Under the turning body of an outdoor instrument, a lip seal 40 mm across sits flush in the underside of a round cover and needs something to keep it in place and shield it from spray, 300 times a year. The cover's face is 120 mm across, with four M4 threads on a 100 mm circle and, 160° round from one of them at 48 mm radius, an 18 mm recess for a breather that must stay open and within reach. A 30 mm shaft passes through the middle, and its fixed flange, 80 mm across, lies 3 mm below the cover's face while the cover turns above it.

There is only 3 mm between cover and flange, so this is a flat part: 2 mm of 304 stainless, laser cut, which leaves 1 mm of running gap. The bore is 34 mm. That clears the shaft by 2 mm all round and still laps 3 mm over the seal's rim.

Screw heads would hit the flange if they stood over it. On the 100 mm circle an M4 cap head reaches in to 46.5 mm radius, and the flange ends at 40 mm, so ordinary heads can stand proud. I therefore take the plate out to the cover's full 120 mm.

An 18 mm hole matches the breather's recess, so it can drain and a key can reach it with the plate on. It leaves 3 mm of metal at the rim, enough for a plate that carries almost no load.

The part in build123d (millimetres):

```python
"""Seal plate."""

import math
from build123d import *

CLEAR = {2: 2.4, 2.5: 2.9, 3: 3.4, 4: 4.5, 5: 5.5, 6: 6.6, 8: 9, 10: 11}
NECK_STEP_D = 120
SEAL_PLATE_T, SEAL_PLATE_CIRCLE = 2, 100
NECK_SEAL = (30, 40, 7)
BREATHER_R = 48
BREATHER_ANGLE = 160
BREATHER_SEAT_D = 18
DOWN = (Align.CENTER, Align.CENTER, Align.MAX)


def hole(d, depth):
    """A hole that goes down from each current location."""
    Cylinder(d / 2, depth, align=DOWN, mode=Mode.SUBTRACT)


def polar(radius, angle):
    return radius * math.cos(math.radians(angle)), radius * math.sin(math.radians(angle))


def ring_of(circle, count, z=0, start=0):
    """Places on a bolt circle."""
    return [Pos(*polar(circle / 2, start + 360 * k / count), z) for k in range(count)]


BREATHER_AT = polar(BREATHER_R, BREATHER_ANGLE)


def flat_ring(outside, bore, thickness, circle, screw, start):
    with BuildPart() as ring:
        with BuildSketch():
            Circle(outside / 2)
            Circle(bore / 2, mode=Mode.SUBTRACT)
            with Locations(ring_of(circle, 4, start=start)):
                Circle(CLEAR[screw] / 2, mode=Mode.SUBTRACT)
        extrude(amount=thickness)
    return ring.part


with BuildPart() as plate:
    add(flat_ring(NECK_STEP_D, NECK_SEAL[0] + 4, SEAL_PLATE_T, SEAL_PLATE_CIRCLE, 4, 0))
    with Locations((*BREATHER_AT, SEAL_PLATE_T)):
        hole(BREATHER_SEAT_D, SEAL_PLATE_T)

result = plate.part
```
